An instrument's fan draws room air through a filter cartridge, and a seal between the fan's housing and the filter must stop air from slipping past the pleats. The housing's flat steel face is 140 mm wide and 180 high, with fan slots over 108 x 114 mm, and the filter's frame stands 4 mm in front of it; measured from the centre of the slots, the frame's flat face spans 68.5 mm to each side, 92 down and 87 up, round a window of 112 x 150 mm, which is 3 mm deep and has square edges. With 800 seals needed a year, each has to let the filter slide out upwards over 210 mm and back in, led by a 3 mm chamfer on its lower edge, with a pull that stays under 25 N including the filter's 0.9 N of weight.

A soft seal can close the 4 mm gap and still let the filter slide. It is a frame of polyurethane foam, 6 mm thick, which the filter squeezes by a third. The 2 mm of squeeze is less than the chamfer on the filter's lower edge, so that edge rides on to the foam without catching it. The window's upper and lower edges do catch it: the seal's top strip springs 2 mm into the window as it passes, and meets the upper edge on the way in and the lower one on the way out. The filter's designer is therefore asked for a 2.5 mm chamfer on both these edges, on spare filters too. It is deeper than the 2 mm that the foam springs out, and still leaves 8.5 mm of the strip's width on the flat there. The filter doesn't have these chamfers yet, and the seal must not go into use before it does.

The frame measures 136 x 172 mm outside and lies wholly on the flat part of the filter's face, but for the 1.5 mm of its top and bottom strips that will reach over the window's chamfers. Its opening of 116 x 152 mm stays clear of both the filter's window and the fan slots, so it blocks no air.

The strip is 10 mm wide all round. At about 4 kPa it presses with 0.004 N/mm² x 5,760 mm² = 23 N. The drag on the filter is estimated at 17 N, still to be tested. 

One cut with a die makes the flat outline from sheet, and glue holds it to the housing when the filter is pulled.

The part in CadQuery (millimetres):

```python
"""Duct seal. The filter's frame squeezes it by a third, all round the fan's opening."""

import cadquery as cq

SEAL = (136, 172)
SEAL_W = 10
SEAL_T = 6


def centred(w, h, r):
    return cq.Workplane("XY").rect(w, h).extrude(SEAL_T).edges("|Z").fillet(r)


result = centred(*SEAL, 3).cut(centred(*(size - 2 * SEAL_W for size in SEAL), 3))
```
